- Links a pinch arm outside a solder-wire feeder to the release lever inside it, so that both swing together by 2.5 degrees.
- Measured from the arm's outer face: arm 0 to 7, frame wall 7.3 to 14.3, lever 45.3 to 53.3, second wall 57.3 to 64.3.
- All four have 5.1 mm bores. Arm and lever each have an M3 set screw from the same side.
- The frame walls are the bearings; movement is occasional.
- Turning load: up to 1.3 N m when the lever is pressed against the arm's spring. Side load at the arm is below 30 N.
- Flux smoke, a drop of oil now and then.
- 300 a year.

The bores call for a 5 mm rod, and bar is sold at that size. So this is 303 stainless bar, sawn to 60 mm and tumbled to break the edges. It needs no plating against flux.

At 60 mm it starts flush with the arm's outer face and ends 2.7 mm inside the second wall. That is short for a bearing, but the thumb's push on the lever, about 45 N, comes only now and then.

Two flats 0.5 mm deep lie under the arm and the lever, each as long as the part it serves. They face the same way, so the set screws fix the angle between arm and lever. Taking the remaining 4.5 mm as a round, 1.3 N m gives about 73 MPa. The screws' hold on flats 3 mm wide is the weaker point and should be tested.

CAD program (OpenSCAD, mm):

```openscad
// Pivot shaft.

$fn = 96;

PIN_D = 5;
FLAT_DEPTH = 0.5;
PIVOT_L = 60;
ARM_X = [57.3, 64.3];
LEVER_X = [11, 19];
eps = 0.01;

ARM_T = ARM_X[1] - ARM_X[0];
PIVOT_FLATS = [[-eps, ARM_T], [ARM_X[1] - LEVER_X[1], ARM_X[1] - LEVER_X[0]]];

module block(x, y, z) {
    translate([x[0], y[0], z[0]])
        cube([x[1] - x[0], y[1] - y[0], z[1] - z[0]]);
}

difference() {
    cylinder(d = PIN_D, h = PIVOT_L);
    for (span = PIVOT_FLATS)  // for the set screws of arm and lever
        block([-PIN_D / 2, PIN_D / 2], [-PIN_D, FLAT_DEPTH - PIN_D / 2], span);
}
```
